- Holds the upper end of a hobbing machine's vertical slide against the column, by hooking behind a way. One works on the left and one on the right, and both should be the same piece: 120 a year.
- Datum: the way's outer edge, at its back face. Inward from there the back face is free for 52 mm.
- The slide's seat is level with the way's back face. It runs from 6 to 32 mm outside the edge.
- Room: 223 mm along the way, and 36 mm behind the back face, where a cabinet stands.
- Pull: allow 3.5 kN on each, as if the cut pushed the hob down together with the head's weight.
- The slide travels 385 mm, at up to 441 mm/min, on oiled iron.
- Play about 0.04 mm. Fitters must be able to take up wear without a new part.
- Cutting oil and fine chips.

A plain bar does this job: 220 x 71 x 31 mm, bolted to the slide and lapping the way by 39 mm. The pull spreads to 3,500 / (39 x 220) = 0.4 MPa on the sliding face.

Three M10 screws stand 19 mm outside the way's edge. That line is the weakest section, and bending there is 3,500 x 38.5 / 26,600 = 5 MPa, so grey iron will do. It also runs well on the oiled iron way and can be scraped.

The screw heads are sunk 11 mm, with 20 mm of iron under them. Nothing stands out behind, and 5 mm stays free to the cabinet.

The lapping part of the face is 0.04 mm lower than the bolted part, which gives the running play. When the way wears, the fitter takes a little off the bolted part and the gap closes again.

The holes are symmetrical along the bar, so it can be turned round for the other side. It is milled from continuous-cast bar.

The part in build123d (millimetres):

```python
"""Upper keeper. The origin is on the bolted face at the middle screw, 19 mm outside the way's edge; y runs inward over the way, z backward from the slide."""

import math
from collections import namedtuple
from functools import cache
from build123d import *

X = Vector(1, 0, 0)
Z = Vector(0, 0, 1)
CAP = "ISO4762"
Screws = namedtuple("Screws", "standard d length seats out grip sink", defaults=[0])  # seats: under the heads; sink: counterbore


def grid(xs, ys, zs):
    """Places at every combination of the given coordinates."""
    xs, ys, zs = (v if isinstance(v, (tuple, list)) else [v] for v in (xs, ys, zs))
    return [Vector(x, y, z) for x in xs for y in ys for z in zs]


def both(half, middle=0):
    return (middle - half, middle + half)


RUN = 0.04
WAY_DEPTH = 48
SLIDE_KEEPER_SCREWS = Screws(CAP, 10, 40, grid(-WAY_DEPTH - 20, both(243), (-190, -110, 160, 240, 320)), -X, 20, 11)
IRON = "cast iron"
BRIGHT = "steel"
ADD = Mode.ADD
CUT = Mode.SUBTRACT
PIECES, MAKERS, TEETH = {}, {}, {}


def made(name, material, finish, teeth=None, **more):
    """Enters a made piece in the parts list."""
    return listed(name, {"folder": name.lower().replace(" ", "_").replace("-", "_"), "material": material, "finish": finish, **more}, teeth)


def listed(name, entry, teeth=None):
    def enter(maker):
        PIECES[name], MAKERS[name], TEETH[name] = entry, cache(maker), teeth
        return MAKERS[name]
    return enter


def along(at, axis):
    """The place at a point whose z runs along the axis."""
    return Location(Plane(at, x_dir=X if abs(axis.Z) > 0.99 else Z - axis * axis.Z, z_dir=axis))


def outline(corners):
    """A sketch from corners (u, v) or (u, v, radius)."""
    with BuildSketch(mode=Mode.PRIVATE) as sketch:
        points = [c[:2] for c in corners]
        area = sum(a[0] * b[1] - a[1] * b[0] for a, b in zip(points, points[1:] + points[:1]))
        Polygon(*(points if area > 0 else points[::-1]), align=None)
        rounded = [c for c in corners if len(c) > 2 and c[2]]
        for radius in sorted({r for *_, r in rounded}):
            fillet([min(sketch.vertices(), key=lambda p: math.dist((p.X, p.Y), (u, v))) for u, v, r in rounded if r == radius], radius)
    return sketch.sketch


def rectangle(u, v, r=0):
    return [(u[0], v[0], r), (u[1], v[0], r), (u[1], v[1], r), (u[0], v[1], r)]


def across(axis, at):
    """The sketch plane square to an axis: (y, z) for X, (x, z) for Y, (x, y) for Z."""
    return Plane.YZ.offset(at) if axis.X else Plane.XZ.offset(-at) if axis.Y else Plane.XY.offset(at)


def prism(axis, span, corners, mode=ADD):
    extrude(across(axis, span[0]) * outline(corners), span[1] - span[0], dir=axis, mode=mode)


def block(x, y, z, r=0, axis=Z, mode=ADD):
    """A box between limits, with its edges along the axis rounded."""
    x, y, z = (sorted(v) for v in (x, y, z))
    span, u, v = (x, y, z) if axis.X else (y, x, z) if axis.Y else (z, x, y)
    prism(axis, span, rectangle(u, v, r), mode)


def pocket(x, y, z, r=0, axis=Z):
    block(x, y, z, r, axis, CUT)


CLEARANCE = {4: 4.5, 5: 5.5, 6: 6.6, 8: 9, 10: 11, 12: 13.5, 16: 17.5, 20: 22}
CAP_HEAD = {4: 7, 5: 8.5, 6: 10, 8: 13, 10: 16, 12: 18, 16: 24}


def drilled(holes):
    """Cuts holes (start, way, diameter, depth)."""
    add([Solid.make_cylinder(d / 2, depth, Plane(along(at, way))) for at, way, d, depth in holes], mode=CUT)


def counterbore(d):
    return CAP_HEAD[d] + (1 if d < 8 else 2)


def clear(*sets):
    """Clearance holes and counterbores for sets of screws."""
    drilled((p, -s.out, CLEARANCE[s.d], s.grip) for s in sets for p in s.seats)
    if sunk := [s for s in sets if s.sink]:
        drilled((p, s.out, counterbore(s.d), s.sink) for s in sunk for p in s.seats)


KEEPER_X = (-WAY_DEPTH - 31, -WAY_DEPTH)


def slide_keeper(length, holes):
    with BuildPart() as keeper:
        block(both(length / 2), (-13, 58), (0, KEEPER_X[1] - KEEPER_X[0]), 4)
        pocket(both(length), (17, 60), (0, RUN))
        clear(SLIDE_KEEPER_SCREWS._replace(seats=grid(holes, 0, SLIDE_KEEPER_SCREWS.grip), out=Z))
    return keeper.part


@made("Upper keeper", IRON, BRIGHT)
def make_upper_keeper():
    return slide_keeper(220, (-80, 0, 80))


result = make_upper_keeper()
```
